A drone's folding leg hinges on a mount at the body's flank. Take the pivot as datum. The flank's face lies 4 mm inboard at 7 mm above it and 9 mm inboard at 9.5 mm below it, and four M3 screws enter there, 14.5 mm fore and aft. The leg ends in an 8 mm thick tongue of 20.3 mm radius, with a 4 mm radius eye round a 4 mm pivot pin. Beyond the tongue, the leg's tube socket is 19 mm across and starts 21.5 mm from the pivot. It swings through 70°, and its own stops meet a vertical face 1.2 mm inboard of the pivot. A bought spring plunger, M8 x 1 with a 5 mm pin, locks it from the side, 15 mm outboard and level with the pivot. On the other flank the plunger enters from the opposite end. Landing puts 49 N up on the leg, 93 mm outboard. Two mounts to an aircraft make 240 a year, used outdoors.

The landing makes 49 x 93.4 = 4.6 N m about the pivot, so the plunger pushes on the mount with 305 N at 15 mm. That wants metal. I mill a clevis from 6061-T6 and anodise it with the close fits masked.

Two 6 mm cheeks stand 8.1 mm apart, which leaves the tongue 0.05 mm a side. Their 21 mm radius about the pivot passes the leg's socket with 0.5 mm to spare. Both carry the plunger's thread, so one piece serves either flank.

The base is 37 mm long and 24.5 mm high, and its back follows the flank. Under load the lower screws are pulled while the top edge bears: 4,800 N mm over 20.5 mm is about 117 N a screw. The base's outer face is the leg's stop. A window right through the base clears the tongue's eye, and 7.4 mm bores from both ends make room for the pivot pin's head and clip.

The part in CadQuery (millimetres):

```python
"""Leg bracket. A clevis that lies on the flank; its origin is the leg's pivot."""

import math
import cadquery as cq

SEAM_Z = 216
BELLY_Z, UNDER_Z = 180, 207
FLANK = 53
BELLY = [(44, BELLY_Z, 10), (52.5, UNDER_Z, 22)]  # corners of the front view: x, z, radius
EDGE_R = {1: 4, -1: 5.5}  # upper and lower skin
DRAFT = 3
M3_CLEAR = 3.4
SKID_X = 150
SPLAY = 26
PIVOT_Z = 201
FOAM_D = 19
SKID_Z = FOAM_D / 2
LEG_L = (PIVOT_Z - SKID_Z) / math.cos(math.radians(SPLAY))
PIVOT_X = SKID_X - LEG_L * math.sin(math.radians(SPLAY))
BRACKET_L, BRACKET_LOW, BRACKET_TOP, STOP_GAP = 37, 187.5, 212, 1.2  # the stop face lies inboard of the pivot
BRACKET_SCREWS = [(y, z) for z in (208, 191.5) for y in (-14.5, 14.5)]
CHEEK_R = 21
CHEEK_T = 6
TONGUE_T = 8
TONGUE_PLAY = 0.05
EYE_WINDOW = 13
PIN_ROOM = 7.4
CHEEK_OUT = TONGUE_T / 2 + TONGUE_PLAY + CHEEK_T
PIVOT_D = 4
LATCH_R = 15
LATCH_THREAD = 8


def hull_flank():
    """The hull's lower skin between the arms, from the middle out to the flank, about the leg's pivot."""
    (foot_x, foot_z, _), (knee_x, knee_z, knee_r) = BELLY
    foot, knee = cq.Vector(foot_x, foot_z - SEAM_Z), cq.Vector(knee_x, knee_z - SEAM_Z)
    edge_r, lean = EDGE_R[-1], math.radians(DRAFT)

    # the hollow between the belly's slope and its level underside
    slope = math.atan2(knee.y - foot.y, knee.x - foot.x)
    reach = knee_r * math.tan(slope / 2)
    hollow_start = knee - cq.Vector(math.cos(slope), math.sin(slope)) * reach
    hollow_mid = knee + cq.Vector(reach, -knee_r)

    # the rounded edge between that hollow and the drafted wall
    up_wall = cq.Vector(math.sin(lean), math.cos(lean))
    outward = cq.Vector(math.cos(lean), -math.sin(lean))
    across = (hollow_mid - cq.Vector(FLANK, 0)).dot(outward) + edge_r
    along = math.sqrt((knee_r + edge_r) ** 2 - across**2)
    edge_mid = hollow_mid - outward * across + up_wall * along
    edge_start = hollow_mid + (edge_mid - hollow_mid) * (knee_r / (knee_r + edge_r))
    edge_end = edge_mid + outward * edge_r

    # the belly's lower corner lies below the bracket and stays sharp
    return (
        cq.Workplane("XZ", origin=(0.03 - PIVOT_X, BRACKET_L, SEAM_Z - PIVOT_Z))
        .moveTo(0, 0)
        .lineTo(0, foot.y)
        .lineTo(foot.x, foot.y)
        .lineTo(hollow_start.x, hollow_start.y)
        .tangentArcPoint((edge_start.x, edge_start.y), relative=False)
        .tangentArcPoint((edge_end.x, edge_end.y), relative=False)
        .lineTo(FLANK, 0)
        .close()
        .extrude(2 * BRACKET_L)
    )


LATCH_AT = (LATCH_R, 0)  # from the pivot: outward, up

low, top = BRACKET_LOW - PIVOT_Z, BRACKET_TOP - PIVOT_Z

bracket = (
    cq.Workplane("XZ", origin=(0, BRACKET_L / 2, 0))
    .moveTo(-CHEEK_R, top)
    .lineTo(math.sqrt(CHEEK_R**2 - top**2), top)
    .threePointArc((CHEEK_R, 0), (math.sqrt(CHEEK_R**2 - low**2), low))
    .lineTo(-CHEEK_R, low)
    .close()
    .extrude(BRACKET_L)
    .cut(hull_flank())
)

# only the two cheeks reach out past the stop face
around_cheeks = (
    cq.Workplane("YZ", origin=(-STOP_GAP, 0, 0))
    .rect(2 * BRACKET_L, 2 * BRACKET_L)
    .rarray(2 * CHEEK_OUT - CHEEK_T, 1, 2, 1)
    .rect(CHEEK_T, BRACKET_L)
    .extrude(2 * CHEEK_R)
)
eye_window = (
    cq.Workplane("YZ")
    .placeSketch(cq.Sketch().rect(TONGUE_T + 2 * TONGUE_PLAY, EYE_WINDOW).vertices().fillet(2.4))
    .extrude(-CHEEK_R)
)
pin_room = (
    cq.Workplane("XZ", origin=(0, BRACKET_L / 2, 0))
    .circle(PIN_ROOM / 2)
    .extrude(BRACKET_L / 2 - CHEEK_OUT)
)
pivot = cq.Workplane("XZ", origin=(0, BRACKET_L, 0)).circle(PIVOT_D / 2).extrude(2 * BRACKET_L)
latch = (
    cq.Workplane("XZ", origin=(0, BRACKET_L, 0))
    .center(*LATCH_AT)
    .circle(LATCH_THREAD / 2)
    .extrude(2 * BRACKET_L)
)
screws = (
    cq.Workplane("YZ", origin=(-2 * CHEEK_R, 0, 0))
    .pushPoints([(y, z - PIVOT_Z) for y, z in BRACKET_SCREWS])
    .circle(M3_CLEAR / 2)
    .extrude(4 * CHEEK_R)
)

result = (
    bracket.cut(around_cheeks)
    .cut(eye_window)
    .cut(pin_room)
    .cut(pin_room.mirror("XZ"))
    .cut(pivot)
    .cut(latch)
    .cut(screws)
)
```
